Each of these contacts takes 100 A from a connector's sprung sleeve to a copper wire of 4 to 1/0 AWG, and 16,000 are needed a year. With the inlet's floor as datum, the sleeve grips a 10 mm pin up to 67 mm forward, and the shroud ends at 71 mm. Behind, a 10.4 mm hole leads to an insulating pocket from 7 to 55.3 mm, hexagonal and 21.2 mm across flats at its mouth, 20.2 at its floor, which must hold the piece against twisting and against 80 N in either direction. The wire comes in from the back on an axis 2 mm off the pin's; on the opposite side, M12 x 12 flat-point set screws are driven at 31 and 46 mm behind the floor with 7.9 N m.

Current should cross no joint between sleeve and wire, so pin and terminal are one piece of free-cutting brass C360, nickel plated. It starts as hexagon bar, 20 mm across flats. The drawn flats fit the pocket as they are, and only the front is turned, to 10 mm, which gives 1.3 A/mm2. The hexagon's two ends take push and pull.

The pin is 70 mm long in front of the floor. A 3 mm nose radius leaves full diameter to 67 mm.

The wire bore is 12 mm wide and 31 mm deep. Being 2 mm off centre, it leaves 6 mm of brass above for the threads and 2 mm below. The screws are as wide as the bore, so strands can't escape. Their holes are tapped 3.2 mm past the bore's axis, which lets them close to under 14 mm2 and grip 4 AWG at 21.2. Each presses with about 3.3 kN.

The model, in CadQuery:

```python
"""Phase pin, pointing forward along +z, its screws toward +y. The inlet's floor is at z = 19 (FACE_Z)."""

import math

import cadquery as cq

JOINT_Z = 12
FACE_Z = 19
TAIL_Z = -36
PHASE_D = 10
TIP_D = 4
PHASE_L = 70
TERMINAL_AF, WIRE_D, WIRE_DEPTH, WIRE_OFFSET = 20, 12, 31, 2
SET_M = 12
SET_Z = (-12, -27)
SET_DEPTH = 15.2

d = PHASE_D
length = PHASE_L
af = TERMINAL_AF
tail = TAIL_Z
wire_d = WIRE_D
wire_depth = WIRE_DEPTH
wire_offset = WIRE_OFFSET
screw_d = SET_M
screw_depth = SET_DEPTH
screw_levels = SET_Z

pin = (
    cq.Workplane("XY", origin=(0, 0, tail))
    .polygon(6, af / math.cos(math.radians(30)))
    .extrude(JOINT_Z - tail)
    .faces(">Z")
    .workplane()
    .circle(d / 2)
    .extrude(FACE_Z + length - JOINT_Z)
    .faces(">Z")
    .edges()
    .fillet((d - TIP_D) / 2)
)

# A blind hole along +z that ends in the drill's point.
wire_hole = (
    cq.Workplane("XZ", origin=(0, -wire_offset, tail))
    .polyline(
        [
            (0, 0),
            (wire_d / 2 + 0.5, 0),
            (wire_d / 2, 0.5),
            (wire_d / 2, wire_depth),
            (0, wire_depth + 0.3 * wire_d),
        ]
    )
    .close()
    .revolve(360, (0, 0, 0), (0, 1, 0))
)

screw_holes = (
    cq.Workplane("XZ", origin=(0, af / 2, 0))
    .pushPoints([(0, z) for z in screw_levels])
    .circle(screw_d / 2)
    .extrude(screw_depth)
)

result = pin.cut(wire_hole).cut(screw_holes)
```
